When a pool robot is lifted out, about 15 litres of water must leave its shell through a valve low in each side wall; while the pump runs, 2.5 kPa of suction inside must keep the same valve shut. We need the moving member, which lies on the wall's outer face. The opening there is a ring from 10 to 28 mm in diameter, crossed by six 2.4 mm spokes. In its centre stands a shoulder 5.4 mm in diameter and 0.8 mm high, on which a screw clamps a 9 mm washer. A rib limits the room to a radius of 23 mm, and a track runs 7 mm outside the wall. The water is chlorinated. Yearly need: 16,000.

A flat rubber disc held at its centre is seal, hinge and spring in one. Suction draws it on to the wall, and the water's own head lifts its rim once the robot is in air.

EPDM stands chlorinated water. The disc is 34 mm across, so it overlaps the opening by 3 mm all round and stays well inside the 23 mm radius. It is 1 mm thick: the washer stops on the 0.8 mm shoulder and squeezes the rubber by 0.2 mm, the same each time however hard the screw is driven. The 5.6 mm hole clears the shoulder by 0.1 mm a side. The spokes carry the disc under suction, so the sheet needs no reinforcement.

A plain disc with one hole is die-cut from sheet in a single stroke; a rubber mould would add nothing.

The model, in OpenSCAD:

```openscad
// Drain diaphragm.

$fn = 96;

DIAPHRAGM = [5.6, 34, 1];  // bore, outside diameter, thickness
eps = 0.01;

difference() {
    cylinder(d = DIAPHRAGM[1], h = DIAPHRAGM[2]);
    translate([0, 0, -eps])
        cylinder(d = DIAPHRAGM[0], h = DIAPHRAGM[2] + 2 * eps);
}
```
